A drawer carries two 120 V motor controllers of a wafer dryer on this tray. x from the middle, y back from the drawer front, z up from the tray's underside.
- Slides: 236.6 apart, M4 at y 60 and 383, z 23.
- Drawer front: M3 at x ±90, z 25 and 60.
- Each controller, centred on x ±57: board on 90 × 120 holes at y 80, underside at z 8; supply, two M3 at y 194, 55 apart across; drive, two M3 at y 255 and 365.
- Rear, y 400: 40 mm fans at x ±44, z 25, blowing out; eight glands 22 apart at z 58, one M16 and three M12 per controller; M4 for chain arms at x ±103, z 46 and 60.
- Lid, folded down outside: underside z 72, M3 at y 30 and 250, z 62.
- Below: the bay's fixed floor at z -4, so screw heads and nuts under the tray must stay within that.
- 3 kg load, earthing, 150 a year.

Nearly everything here is a hole pattern, so the tray is one 1.5 mm sheet of 304, cut by laser and folded up on four sides. At 150 a year, a changed controller then needs no new tool.

- **Outside size:** 236.6 × 400, so the side walls lie directly on the slides.
- **Walls:** front and rear are 72 high and carry the lid. The sides stop at 69, because the lid's bends are rounded inside and would ride up on a full-height edge.
- **Corners:** 4 mm notches keep the bends apart, and no corner needs welding.
- **Fans:** six slots, 4 mm wide, pass each fan's air and keep fingers out.
- **Threads:** 1.5 mm holds only two turns of M4, so lid, chain arms and five earth screws get self-clinching nuts. Supplies and drives have threads of their own and are screwed on from below through 3.4 mm holes.

CAD program (build123d, mm):

```python
"""Drawer tray."""

from math import hypot
from build123d import *

CLEAR = {3: 3.4, 4: 4.5, 5: 5.5, 6: 6.6, 8: 9, 12: 12.5, 16: 16.5, 20: 20.5, 25: 25.5, 30: 30.5}
VENT_SLOT = (70, 4)
UP = (0, 0, 1)
LEFT = (-1, 0, 0)
RIGHT = (1, 0, 0)
FRONT = (0, -1, 0)
BACK = (0, 1, 0)
SIDES = (-1, 1)
DRAWER_CABLES = {"Control": (6.6, 16), "Sensor": (5.5, 12), "Motor": (6.1, 12), "Controller": (5.7, 12)}  # diameter and gland
DRAWER_W = 259
SEAM = 1.5
WALL_X = DRAWER_W / 2 + SEAM
SLIDE_T = 12.7
SLIDE_L = 400
SLIDE_Z = 35
SLIDE_SCREW_Y = (60, 383)
DRAWER_TRAY_W, DRAWER_TRAY_H, DRAWER_TRAY_Z, DRAWER_SHEET = 2 * (WALL_X - SLIDE_T), 72, 12, 1.5
CONTROLLER_X, LOGIC_Y, SUPPLY_Y, DRIVE_Y = 57, 80, 194, 310
LOGIC_HOLES = [(x * 45, y * 60) for x in SIDES for y in SIDES]
SUPPLY_HOLES, DRIVE_HOLES = [(-27.5, 0), (27.5, 0)], [(0, -55), (0, 55)]
DRAWER_GLAND_X, DRAWER_GLAND_Z = [22 * k - 77 for k in range(8)], 58  # the left controller's four cables, then the right one's
DRAWER_EARTHS = [(s * CONTROLLER_X + x, 240, way) for s in SIDES for x, way in ((-12, RIGHT), (48, LEFT))] + [(0, 142, FRONT)]  # each controller's cable and units; the cover
TOW_X = 103
TOW_SCREW_Z = (46, 60)
DRAWER_FRONT_SCREWS = [(x * 90, z) for x in SIDES for z in (25, 60)]
STANDOFF_D = 4.2
FAN_X = (-44, 44)
FAN_Z = 25
FAN_SCREWS, FAN_SLOTS = [(x * 16, y * 16) for x in SIDES for y in SIDES], {3: 36, 9: 32, 15: 20}  # a 40 mm fan's holes; height and length of the guard's slots
COVER_SCREW_Y = (30, 250)
COVER_SCREW_Z = 62
CLINCH_HOLE = {3: 4.2, 4: 5.4, 5: 6.4}


def at(point, way=UP, x_way=None):
    """The place at point whose z points along way."""
    return Plane(origin=point, x_dir=x_way, z_dir=way).location


def outline(corners, plane=Plane.XY):
    """A sketch through corners (u, v) or (u, v, radius)."""
    with BuildSketch(plane) as sketch:
        Polygon(*[c[:2] for c in corners], align=None)
        for u, v, radius in [c for c in corners if len(c) == 3]:
            fillet(sketch.vertices().sort_by_distance((u, v, 0))[0], radius)
    return sketch.sketch


def prism(corners, axis, start, end, mode=Mode.ADD):
    """An outline extruded along X (u, v = y, z), Y (x, z) or Z (x, y)."""
    plane = {"X": Plane.YZ.offset(start), "Y": Plane.XZ.offset(-end), "Z": Plane.XY.offset(start)}[axis]
    extrude(outline(corners, plane), end - start, dir=plane.z_dir, mode=mode)


def folded(path, thickness):
    """The section of a sheet along its middle line, bent at an inside radius of one thickness."""
    normals = [((a[1] - b[1]) / hypot(b[0] - a[0], b[1] - a[1]), (b[0] - a[0]) / hypot(b[0] - a[0], b[1] - a[1])) for a, b in zip(path, path[1:])]
    faces = {1: [], -1: []}
    for (u, v), m, n in zip(path, normals[:1] + normals, normals + normals[-1:]):
        reach, turn = thickness / 2 / (1 + m[0] * n[0] + m[1] * n[1]), m[0] * n[1] - m[1] * n[0]
        for side, corners in faces.items():
            corner = (u + side * reach * (m[0] + n[0]), v + side * reach * (m[1] + n[1]))
            corners.append(corner + ((thickness if side * turn > 0 else 2 * thickness,) if turn else ()))
    return faces[1] + faces[-1][::-1]


def boss(diameter, length, starts=((0, 0, 0),), way=UP, mode=Mode.ADD):
    with Locations(*[at(p, way) for p in starts]):
        Cylinder(diameter / 2, length, align=(Align.CENTER, Align.CENTER, Align.MIN), mode=mode)


def drill(diameter, depth, starts=((0, 0, 0),), way=UP):
    boss(diameter, depth, starts, way, Mode.SUBTRACT)


t, half, height = DRAWER_SHEET, DRAWER_TRAY_W / 2, DRAWER_TRAY_H
relief = 2 * t + 1
with BuildPart() as tray:
    prism(folded([(t / 2 - half, height - 3), (t / 2 - half, t / 2), (half - t / 2, t / 2), (half - t / 2, height - 3)], t), "Y", relief, SLIDE_L - relief)
    prism(folded([(t / 2, height), (t / 2, t / 2), (SLIDE_L - t / 2, t / 2), (SLIDE_L - t / 2, height)], t), "X", relief - half, half - relief)
    drill(CLEAR[4], 2 * half, [(-half, y, SLIDE_Z - DRAWER_TRAY_Z) for y in SLIDE_SCREW_Y], RIGHT)
    drill(CLINCH_HOLE[3], 2 * half, [(-half, y, COVER_SCREW_Z) for y in COVER_SCREW_Y], RIGHT)
    drill(CLEAR[3], t, [(x, 0, z) for x, z in DRAWER_FRONT_SCREWS], BACK)
    for k, (_, size) in enumerate(DRAWER_CABLES.values()):
        drill(CLEAR[size], t, [(x, SLIDE_L, DRAWER_GLAND_Z) for x in DRAWER_GLAND_X[k::4]], FRONT)
    drill(CLINCH_HOLE[4], t, [(s * TOW_X, SLIDE_L, z) for s in SIDES for z in TOW_SCREW_Z], FRONT)
    with BuildSketch(Plane.XZ.offset(-SLIDE_L)), Locations(*[(x, FAN_Z) for x in FAN_X]):
        with Locations(*FAN_SCREWS):
            Circle(CLEAR[3] / 2)
        for rise, length in FAN_SLOTS.items():
            with Locations((0, rise), (0, -rise)):
                SlotOverall(length, VENT_SLOT[1])
    extrude(amount=t, mode=Mode.SUBTRACT)
    drill(CLINCH_HOLE[4], t, [(x, y, 0) for x, y, _ in DRAWER_EARTHS])
    for s in SIDES:
        drill(STANDOFF_D, t, [(s * CONTROLLER_X + x, LOGIC_Y + y, 0) for x, y in LOGIC_HOLES])
        drill(CLEAR[3], t, [(s * CONTROLLER_X + x, middle + y, 0) for middle, holes in ((SUPPLY_Y, SUPPLY_HOLES), (DRIVE_Y, DRIVE_HOLES)) for x, y in holes])

result = tray.part
```
